The rear end of a small telescope: it holds three lenses and carries the camera.

- Datum: the shoulder that the camera stops against. Camera thread M42 x 0.75 male, 4 to 5 mm long.
- Lenses: 37 mm +0/-0.02, clear over 35 mm, 2.5, 7 and 7 mm thick at the rim, with two 2 mm spacers. The rear lens rests 24.5 mm ahead of the datum. A 4 mm long M38 x 0.75 ring clamps them from the front.
- The telescope tube ends 25 mm ahead: M42 x 0.75 female, 9 mm deep, then a 41.3 mm bore. Another part stands 50.5 mm ahead.
- A hoop, 44.2 mm bore, 54 mm outside and 10 mm wide, holds the cell from 6 to 16 mm ahead. Its screw presses with 250 N. Slackened, the telescope may slide forward 4 mm and no more.
- Camera: 10 N, 40 mm behind the datum, often screwed on and off.
- -20 to +40 °C, dew. 1,500 a year.

Screwing a camera on and off would loosen any joint between camera and hoop. So lens cell, clamped barrel and camera thread are one piece, and the torque goes straight into the hoop.

The barrel is 44 mm across for the hoop, with 3.5 mm of wall under its screw. A 54 mm flange, 2 mm thick, ends at the datum; its front face meets the hoop after 6 - 2 = 4 mm of slide.

Ahead of the M42 thread, a 40.6 mm nose passes through the tube's thread and bore. It ends 49.5 mm from the datum, 1 mm short of the next part.

The lens bore is 37.06 mm, which leaves the glass free in frost. The rear lens rests on a lip 2 mm thick with a 35 mm opening.

The camera bends the relief at its thread, 40.8 mm outside and 37 mm inside, by only 400/2160 = 0.2 MPa.

Aluminium 6061-T6, turned and black anodised, suits both the load and the light path. Reliefs behind the threads let them run out.

The model, in FreeCAD:

```python
"""Reducer cell. Lens cell, flange and camera thread in one; the flange keeps the tube from sliding forward out of its rings.

z runs toward the camera from the front end of the nose; the datum, the camera's shoulder, is at z = 49.5.
"""

import FreeCAD as App
import Part
from FreeCAD import Vector


class Thread:
    def __init__(self, male, d, mouth, end, pitch=0.75, relief=1.5):
        self.male, self.d, self.mouth, self.end, self.pitch, self.relief = male, d, mouth, end, pitch, relief


EDGE, LEAD_IN = 0.25, 0.5  # broken edges, thread chamfers
GAP = 0.2
GLASS_FIT = 0.06  # bore over lens, 0.05 once anodised: the cells don't pinch the glass in frost
REDUCER_CLEAR = 35
REDUCER_D = 37
REDUCER_GAP = 2
# nd/Vd, radii (+: centre toward the camera), thickness at the clear diameter
REDUCER = [("1.713/53.8", 44, -555, 2.5), ("1.648/33.8", -217, 148, 7), ("1.713/53.8", 70, 29, 7)]
SEAT_L, GLASS_LEAD, SHORT_RELIEF = 1, 0.5, 1.2  # lens seat; a retainer's thread ends just past the first rim
SLIDER_L = 46
SLIDER_THREAD = Thread(True, 42, SLIDER_L, 39.5)
TUBE_D, TUBE_L = 44, 32
TUBE_SOCKET = 9
TUBE_REAR = Thread(False, SLIDER_THREAD.d, TUBE_L, TUBE_L - TUBE_SOCKET)
REDUCER_L, FLANGE_D, FLANGE_AT, FLANGE_L = 54.5, 54, 47.5, 2
REDUCER_NOSE_D, REDUCER_AT, END_BORE = 40.6, 4.5, 37
REDUCER_SEAT = REDUCER_AT + sum(rim for _, _, _, rim in REDUCER) + 2 * REDUCER_GAP
REDUCER_MOUTH = Thread(False, 38, 0, REDUCER_AT + GLASS_LEAD, relief=SHORT_RELIEF)  # for the retainer
REDUCER_THREAD = Thread(True, TUBE_REAR.d, 17, 24.5)
T2_THREAD = Thread(True, 42, REDUCER_L, FLANGE_AT + FLANGE_L, relief=SHORT_RELIEF)  # T2 camera thread, M42 x 0.75


def relief_d(t):
    return t.d - 1.6 * t.pitch if t.male else t.d + GAP


def threaded(t):
    """The steps (diameter, to z) of a thread and of the relief at its shoulder."""
    if t.mouth < t.end:
        return [(t.d, t.end - t.relief), (relief_d(t), t.end)]
    return [(relief_d(t), t.end + t.relief), (t.d, t.mouth)]


def wall(outside, inside):
    """Sketches half the section of a turned piece from its steps (diameter, to z)."""
    def corners(steps):
        starts = [0] + [z for _, z in steps]
        return [Vector(d / 2, 0, z) for (d, end), start in zip(steps, starts) for z in (start, end)]
    points = [*corners(outside), *reversed(corners(inside))]
    return Part.Face(Part.makePolygon(points + points[:1]))


def rims(piece, *places):
    """The circular edges at (diameter, z)."""
    return [e for e in piece.Edges if isinstance(e.Curve, Part.Circle) and any(
        abs(2 * e.Curve.Radius - d) + abs(e.Curve.Center.z - z) < 0.001 for d, z in places)]


cell = wall(
    [(REDUCER_NOSE_D, REDUCER_THREAD.mouth), *threaded(REDUCER_THREAD), (TUBE_D, FLANGE_AT),
     (FLANGE_D, T2_THREAD.end), *threaded(T2_THREAD)],
    [*threaded(REDUCER_MOUTH), (REDUCER_D + GLASS_FIT, REDUCER_SEAT), (REDUCER_CLEAR, REDUCER_SEAT + 2 * SEAT_L),
     (END_BORE, REDUCER_L)],
).revolve(Vector(0, 0, 0), Vector(0, 0, 1), 360)
cell = cell.makeChamfer(LEAD_IN, rims(cell, (REDUCER_THREAD.d, REDUCER_THREAD.mouth), (T2_THREAD.d, REDUCER_L)))
cell = cell.makeChamfer(EDGE, rims(
    cell, (REDUCER_NOSE_D, 0), (TUBE_D, REDUCER_THREAD.end), (FLANGE_D, FLANGE_AT), (FLANGE_D, T2_THREAD.end),
    (END_BORE, REDUCER_L)))

result = cell
Part.show(result)
```
